The top face of a hired-out mobile robot, on which customers bolt cabinets and bins.

- Datum: middle of the robot; x forward, y left, mm.
- Lies on a steel frame with M4 threads at (−284, ±142), (−145, ±213), (−56, ±196), (−21, ±98), (143, ±89), (222, ±31).
- Payload screws, M6, pass through into that frame at (−266, ±69) and (157, ±69). Payload dowels, 5 mm, at (−261, ±59).
- A battery lid 201 × 345 × 3, corners R8, centred at x −140, lies on the same frame and lifts out.
- The thin hood below is 582 × 448 with R62 corners. At the rear its upper edge is 2 mm under the frame's top face; it must be covered and not loaded.
- Load: 1,000 N through the payload screws.
- Scraped by cabinets; dry rooms. 200 a year.

The payload's screws pull into the frame beneath, so this plate is clamped between cabinet and frame and needs little strength of its own. It needs a hard flat face that a cabinet can slide over. I use 4 mm S235, laser-cut, countersunk and powder-coated.

Four millimetres let the M4 heads sink flush and still leave 1.8 mm of straight hole under each 2.2 mm cone. The plate also stands 1 mm above the 3 mm lid, so a cabinet rests on the plate.

At 588 × 454 mm with R65 corners it covers the hood's edge by 3 mm all round. The lid's opening leaves a gap of 1 mm. The payload holes are 6.6 mm and the dowel holes 5 mm, so the dowels set the position and the screws only clamp. Powder narrows a hole by about 0.15 mm and would keep a 5 mm dowel out, so the two dowel holes are reamed to 5.04 mm after coating.

The front corners reach well beyond the frame and have nothing under them; they are a cover, not a step.

The part in build123d (millimetres):

```python
"""Payload plate. z is measured up from the floor, so the plate lies between 239 and 243."""

from build123d import *

SIDES = (1, -1)  # left, right
UP = (0, 0, 1)


def pairs(*points):
    """Each point, and its mirror image on the right."""
    return [(x, s * y) for x, y in points for s in SIDES]


CLEAR = {2.5: 2.9, 3: 3.4, 4: 4.5, 5: 5.5, 6: 6.6}
SINK = {3: 6.72, 4: 8.96, 6: 13.44}  # ISO 10642 heads
DOWEL = 5
TOP_Z = 243
PLATE_L, PLATE_W, PLATE_R, PLATE_T = 588, 454, 65, 4
PLATE_Z = TOP_Z - PLATE_T
HATCH_X = -140
HATCH_L = 201
HATCH_W = 345
HATCH_R = 8
HATCH_GAP = 1
PLATE_SCREWS = pairs((-284, 142), (-145, 213), (-56, 196), (-21, 98), (143, 89), (222, 31))
PAYLOAD_HOLES = pairs((-266, 69), (157, 69))  # M6
PAYLOAD_DOWELS = pairs((-261, 59))


def level(z):
    return Plane.XY.offset(z)


def circles(points, d, mode=Mode.SUBTRACT):
    with Locations(*points):
        Circle(d / 2, mode=mode)


def countersinks(z, way, by_size):
    for size, points in by_size.items():
        with Locations(*[facing((x, y, z), way) for x, y in points]):
            CounterSinkHole(CLEAR[size] / 2, SINK[size] / 2, counter_sink_angle=90)


def facing(at, way):
    return Plane(origin=at, z_dir=way).location


with BuildPart() as plate:
    with BuildSketch(level(PLATE_Z)):
        RectangleRounded(PLATE_L, PLATE_W, PLATE_R)
        with Locations((HATCH_X, 0)):
            RectangleRounded(HATCH_L + 2 * HATCH_GAP, HATCH_W + 2 * HATCH_GAP, HATCH_R + HATCH_GAP, mode=Mode.SUBTRACT)
        circles(PAYLOAD_HOLES, CLEAR[6])
        circles(PAYLOAD_DOWELS, DOWEL)
    extrude(amount=PLATE_T)
    countersinks(TOP_Z, UP, {4: PLATE_SCREWS})

result = plate.part
```
